A robot arm's shoulder needs an upright wall that holds the M4 screw of its left pivot and the two screws that stop the arm's swing. From the shoulder axis, the wall is carried on two M3 standoffs at 32.6 mm forward and 11.7 mm down, and at 27.9 mm forward and 20.5 mm down. The M4 stop screws, each with a nut 5 mm tall between its head and the wall, belong at 15.3 mm forward and 3.7 mm down, and at 5.6 mm rearward and 10.1 mm down. The sunk arm presses on the front one with 37 N, about 8 mm outside the wall. The pivot must be free to find its own line before everything is tightened. A bundle of leads, 6.5 mm thick, runs rearward about 5 mm inside the wall and 34 mm below the axis, and needs support from beneath. Before that it comes in from outside through the wall's plane, about 26 mm forward of the axis and 7 mm below it. Indoor use; 1,000 a year.

One folded sheet can be both wall and lead support, so this is 2 mm 5052-H32, laser-cut, bent once and tapped.

The pivot's hole is 4.3 mm and the standoffs' holes are 3.2 mm. That play lets the wall settle where the pivot leads it before the screws are tightened. The stop screws have M4 threads in the sheet itself. The front one bends the wall with 37 N x 8 mm = 0.3 N m. A thread in 2 mm of sheet is short, so it is tightened to no more than 0.7 N m.

At the bottom a foot 17.8 mm long turns inward and reaches 20.5 mm from the wall's outer face. Its top lies 38.1 mm below the axis, about 1 mm under the bundle. The bend runs in two stretches of 6 and 4.8 mm, with a window between them that leaves part of the bend as a lip. The wall's outline is cut back between pivot, stops and standoffs. The notch between the front stop and the standoffs lets the bundle in, so it must stay open.

The part in OpenSCAD (millimetres):

```openscad
// Cheek. Carries the shoulder's left pivot and its two stop screws; the foot guides the leads.

$fn = 96;
eps = 0.01;

SHOULDER = [42, 82.4];  // behind the base axis, above the bench
SHEET = 2;
PLATE = 4;
ZONE = 2 * SHEET;  // what a bend takes of each leg, at an inside radius of one thickness
LIP_ARC = [0, 40];  // the part of a bend that a window leaves standing
M4 = 4;  // tapped holes; in 2 mm sheet, which strips first, M4 takes 0.7 N m
FREE_M3 = 3.2;  // clearance holes
FREE_M4 = 4.3;
SERVO_L = 40;
SERVO_END = 10;
SERVO_MID = SERVO_END - SERVO_L / 2;
EAR_PITCH = [48.5, 10];
CARRIER_R = -14.5;  // y of each plate's right (R) or left (L) face
CARRIER_L = CARRIER_R - PLATE;
CHEEK_POST = 23;
CHEEK_R = CARRIER_L - CHEEK_POST;
CHEEK_L = CHEEK_R - SHEET;
SERVO_TILT = 28;
CHEEK = [
    [45.8, 46.3], [46, 54, 1], [44.4, 57, 4], [44.6, 63, 4], [47, 66.7, 1], [52.3, 68.5, 1.5],
    [52.6, 73.5, 2], [47, 86, 3], [39, 87.8, 3], [24, 84, 2], [22.3, 81, 2],
    [22.3, 68.8, 1], [15.5, 69, 1], [11.5, 74, 1], [7.5, 74, 1.5], [5.5, 70.5, 2], [6.7, 64, 2],
    [13, 52.5, 1.5], [24.3, 52, 1], [24.3, 49, 1], [28, 46.3]
];
CHEEK_FOOT = 42.3;
CHEEK_TOE = -23;
CHEEK_BENDS = [[28, 34], [41, 45.8]];
STOP_SCREWS = [[26.7, 78.7], [47.6, 72.3]];

// The point that lies along and across a line through origin at that angle.
function step(origin, angle, along, across = 0) =
    origin + along * [cos(angle), sin(angle)] + across * [-sin(angle), cos(angle)];

function on_shoulder(u, v) = step(SHOULDER, SERVO_TILT, u, v);

CHEEK_POSTS = [for (k = [1, -1]) on_shoulder(SERVO_MID - EAR_PITCH.x / 2, k * EAR_PITCH.y / 2)];

function unit(v) = v / norm(v);

// The arc that rounds the corner p between its two neighbours.
function rounded(p, previous, next, radius) =
    let (
        before = previous - p,
        after = next - p,
        a = unit(before),
        b = unit(after),
        half = acos(a * b) / 2,
        run = min(radius / tan(half), 0.48 * norm(before), 0.48 * norm(after)),
        centre = p + unit(a + b) * run / cos(half),
        start = p + a * run - centre,
        turn = sign(cross(b, a)) * (180 - 2 * half),
        n = ceil(abs(turn) * $fn / 360)
    )
    [for (i = [0 : n]) step(centre, turn * i / n, start.x, start.y)];

// A closed outline through the rows, each corner rounded to its radius.
module outline(rows) {
    n = len(rows);
    points = [for (row = rows) [row[0], row[1]]];
    polygon([
        for (k = [0 : n - 1])
            each len(rows[k]) < 3
                ? [points[k]]
                : rounded(points[k], points[(k + n - 1) % n], points[(k + 1) % n], rows[k][2])
    ]);
}

module holes(points, diameter) {
    for (p = points)
        translate(p) circle(d = diameter);
}

// A point of the bend's section, whose legs' outer faces would meet at the origin.
function ray(angle, radius) = [ZONE - radius * cos(angle), ZONE - radius * sin(angle)];

// A right-angled bend, inside radius one thickness, with a short run into each leg.
module bend_section() {
    n = $fn / 4;
    polygon(concat(
        [[0, ZONE + eps]],
        [for (i = [0 : n]) ray(90 * i / n, 2 * SHEET)],
        [[ZONE + eps, 0], [ZONE + eps, SHEET]],
        [for (i = [n : -1 : 0]) ray(90 * i / n, SHEET)],
        [[SHEET, ZONE + eps]]
    ));
}

// What a window takes out of the bend, beyond the lip.
module window_section() {
    tip = ray(LIP_ARC[1], 2 * ZONE);
    polygon([[ZONE, ZONE], tip, [ZONE + 1, tip.y], [ZONE + 1, ZONE]]);
}

// Extrudes a section of the bend from start to end along x.
module along_fold(start, end) {
    translate([start, CHEEK_L, CHEEK_FOOT])
        rotate([90, 0, 90])
            linear_extrude(end - start) children();
}

module cheek() {
    front = CHEEK_BENDS[0][0];
    a = CHEEK_BENDS[0][1];
    b = CHEEK_BENDS[1][0];
    rear = CHEEK_BENDS[1][1];

    // side plate
    translate([0, CHEEK_R, 0])
        rotate([90, 0, 0])
            linear_extrude(SHEET)
                difference() {
                    outline(CHEEK);
                    holes(CHEEK_POSTS, FREE_M3);
                    holes(STOP_SCREWS, M4);
                    holes([SHOULDER], FREE_M4);
                }

    // bend, with the window for the leads
    difference() {
        along_fold(front, rear) bend_section();
        along_fold(a, b) window_section();
    }

    // foot
    translate([0, 0, CHEEK_FOOT])
        linear_extrude(SHEET)
            outline([
                [front, CHEEK_L + ZONE], [rear, CHEEK_L + ZONE], [rear, CHEEK_TOE - 3, 1],
                [rear - 3, CHEEK_TOE, 1], [front, CHEEK_TOE, 1]
            ]);
}

cheek();
```
